- Feeds sprinklers to the right of a riser, running level.
- Datum: the riser's centreline.
- At 153 mm it meets a short grooved pipe end, to which it is butt-welded: mild steel, 88.9 mm outside, 77.9 mm bore.
- At 558 mm an upright sprinkler stands on a welded outlet. The outlet's base, shaped to the pipe, measures 45 mm along it and 48 mm across, with a 15.8 mm passage.
- It must reach at least 1.2 m, where the site's pipework takes over.
- Contents: air at 2.5 bar, then water at 12.1 bar.
- The building's hangers carry the weight.
- 600 off each year.

Both neighbours are welded on, so the header is plain mild steel pipe of the same section as the grooved end, 88.9 by 77.9 mm. The butt weld then joins equal walls, with no step inside to catch water. Hoop stress is only 1.21 x 77.9 / (2 x 5.5) = 8.6 MPa.

It is 1,170 mm long and ends 1,323 mm from the riser. One 22 mm hole, 405 mm from the welded end, feeds the sprinkler. The hole is wider than the outlet's 15.8 mm passage, so a small error in placing the outlet does not choke it. The base still covers at least 11 mm of sound pipe all round for the weld.

The work is a saw cut, one drilled hole and a bevel. With a square end, a weld from outside would not reach through the 5.5 mm wall, so the end to be butt-welded is bevelled at 37.5 degrees to a 1.5 mm land. The bevel runs 3.1 mm along the pipe. The designer of the short grooved piece is asked for the same bevel on its plain end. Painting waits until both welds are done, since they would burn it off.

CAD program (FreeCAD, mm):

```python
"""Right header, stood on its welded end: z = 0 is 153 mm from the riser's centreline, z runs away from the riser, and +x is up once fitted."""

import FreeCAD as App
import Part
from FreeCAD import Vector

PIPE_D, PIPE_BORE = 88.9, 77.9
TEE_REACH = 108
RIGHT_L = 1215
SPRINKLER_X = 558
TAP_D = 22
STUB_L = 45  # the right header is too long for the lathe, so its grooved end is welded on
BEVEL_DEEP, BEVEL_L = 4, 3.07  # 37.5 degrees from the end face, for the butt weld; leaves a 1.5 mm land

length = RIGHT_L - STUB_L
tap = SPRINKLER_X - TEE_REACH - STUB_L

pipe = Part.makeCylinder(PIPE_D / 2, length - BEVEL_L, Vector(0, 0, BEVEL_L))
bore = Part.makeCylinder(PIPE_BORE / 2, length)
hole = Part.makeCylinder(TAP_D / 2, PIPE_D, Vector(0, 0, tap), Vector(1, 0, 0))

bevel = Part.makeCone(PIPE_D / 2 - BEVEL_DEEP, PIPE_D / 2, BEVEL_L)

result = pipe.fuse(bevel).cut(bore).cut(hole)
Part.show(result)
```
